The pole of a long-reach wall sander joins head and handle, carries dusty air, and houses the drive shaft. Distances run from its front end; heights from its axis.

- Round outside, 50 mm, 880 mm long: grips and covers close on it.
- Air passage above the axis, to suit a 28 mm bore hose.
- A 12 mm shaft liner, 17 mm below the axis, from the front to 662.
- Aluminium neck tube, 22 mm, meets the underside at 23 and brings 26 Nm.
- Gearbox block, 44 mm wide, enters from below behind 662, up to 2.7 above the axis; M5 screws each side at 688 and 705, 2 below.
- Nothing lower than 7.5 below the axis behind 662, 2 below it behind 714, or 3 above it behind 803.
- Handle pegs, 9 mm, at 818 and 860, 14 above.
- M3 triac screw at 830, giving off 2.6 W; M4 earth screw at 856, 12 to the right.
- Bending: 79 Nm at 552, falling evenly to 29 at 805.
- Damp sites; 20,000 a year.

Passage, shaft and bending all run the full length, so one extruded section in 6063-T6 serves them, sawn to 880 mm. A 2 mm web, 3 to 5 mm above the axis, closes off a D-shaped passage of about 610 mm², as much as a 28 mm bore. Below it a 12.3 mm port takes the liner. A 1.8 mm rib ties port and web together, and brings the neck's moment into the whole section.

The outer wall is 1.8 mm. At the gearbox screws, the weakest place, 52 Nm × 14 mm / 14,600 mm⁴ gives 50 MPa.

The tail's underside is milled away in three steps. The extruded channel is left 0.4 mm narrow on each side and milled to 44.2 mm, so the block gets a true fit. The web stays whole behind it as a flat seat for triac and earth, and spreads the triac's heat. Holes are drilled in a jig. Powder coat follows the neck's weld, which would burn it, with the neck and the milled channel masked.

The model, in CadQuery:

```python
"""Column. x runs toward the tail from 18 mm behind the front end, so the brief's distances are x + 18; y runs up and z to the left, both from the axis."""

import cadquery as cq

COLUMN_D, COLUMN_WALL, COLUMN_FRONT, COLUMN_REAR = 50, 1.8, -18, 862
WEB_LOW, WEB_TOP = 3, 5  # the web parts the dust passage from the shaft channel
CHANNEL_W, CHANNEL_STOCK, CHANNEL_R = 44.2, 0.4, 10.5  # milled to this width where the drive sits
PORT_D = 12.3
NOTCH = [(644, -7.5), (696, -2), (785, WEB_LOW)]  # from x on, the underside is milled away up to y
CASE_SCREW_X, CASE_SCREW_Y, CASE_SCREW_HOLE = (670, 687), -2, 5.5
PEG_X, PEG_Y, PEG_D = (800, 842), 14, 9  # cross holes for the handle's pegs
EARTH_X, EARTH_Z, EARTH_HOLE = 838, -12, 4.3  # the earth's stud
SHAFT_Y = -17
TRIAC_X = 812
TRIAC_HOLE = 3.4

LENGTH = COLUMN_REAR - COLUMN_FRONT
END = cq.Plane(origin=(COLUMN_FRONT, 0, 0), xDir=(0, 0, -1), normal=(1, 0, 0))  # the column's end view


def passage():
    """Section of the dust passage, in the column's end view."""
    return (
        cq.Sketch()
        .circle(COLUMN_D / 2 - COLUMN_WALL)
        .push([(0, WEB_TOP + COLUMN_D / 2)])
        .rect(2 * COLUMN_D, COLUMN_D, mode="i")
        .reset()
        .vertices()
        .fillet(2)
    )


def channel():
    """A rib ties the shaft's port to the web, and carries the neck's moment into the whole section"""
    outer = CHANNEL_W / 2 - CHANNEL_STOCK
    rib = COLUMN_WALL / 2
    return (
        cq.Sketch()
        .circle(COLUMN_D / 2 - COLUMN_WALL)
        .push([(-(outer + rib) / 2, WEB_LOW - COLUMN_D / 2)])
        .rect(outer - rib, COLUMN_D, mode="i")
        .reset()
        .push([(0, SHAFT_Y)])
        .circle(PORT_D / 2 + COLUMN_WALL, mode="s")
        .reset()
        .vertices()
        .fillet(1)
    )


channels = cq.Workplane(END).placeSketch(channel()).extrude(LENGTH).mirror("XY", union=True)

column = (
    cq.Workplane(END)
    .circle(COLUMN_D / 2)
    .extrude(LENGTH)
    .cut(cq.Workplane(END).placeSketch(passage()).extrude(LENGTH))
    .cut(channels)
    .cut(cq.Workplane(END).center(0, SHAFT_Y).circle(PORT_D / 2).extrude(LENGTH))
)

for x, y in NOTCH:
    column = column.cut(
        cq.Workplane(origin=(x, -COLUMN_D, 0)).box(
            COLUMN_REAR + 1 - x, COLUMN_D + y, 2 * COLUMN_D, centered=(False, False, True)
        )
    )

column = column.cut(
    cq.Workplane("XZ", origin=((NOTCH[0][0] + COLUMN_REAR) / 2, WEB_LOW, 0))
    .rect(COLUMN_REAR - NOTCH[0][0], CHANNEL_W)
    .extrude(COLUMN_D + WEB_LOW)
    .edges("|Y")
    .fillet(CHANNEL_R)
)

column = column.cut(
    cq.Workplane()
    .pushPoints([(x, CASE_SCREW_Y) for x in CASE_SCREW_X])
    .circle(CASE_SCREW_HOLE / 2)
    .extrude(COLUMN_D, both=True)
)
column = column.cut(
    cq.Workplane()
    .pushPoints([(x, PEG_Y) for x in PEG_X])
    .circle(PEG_D / 2)
    .extrude(COLUMN_D, both=True)
)
column = column.cut(
    cq.Workplane("XZ").center(EARTH_X, EARTH_Z).circle(EARTH_HOLE / 2).extrude(-(WEB_TOP + 1))
)
column = column.cut(
    cq.Workplane("XZ").center(TRIAC_X, 0).circle(TRIAC_HOLE / 2).extrude(-(WEB_TOP + 1))
)

result = column
```
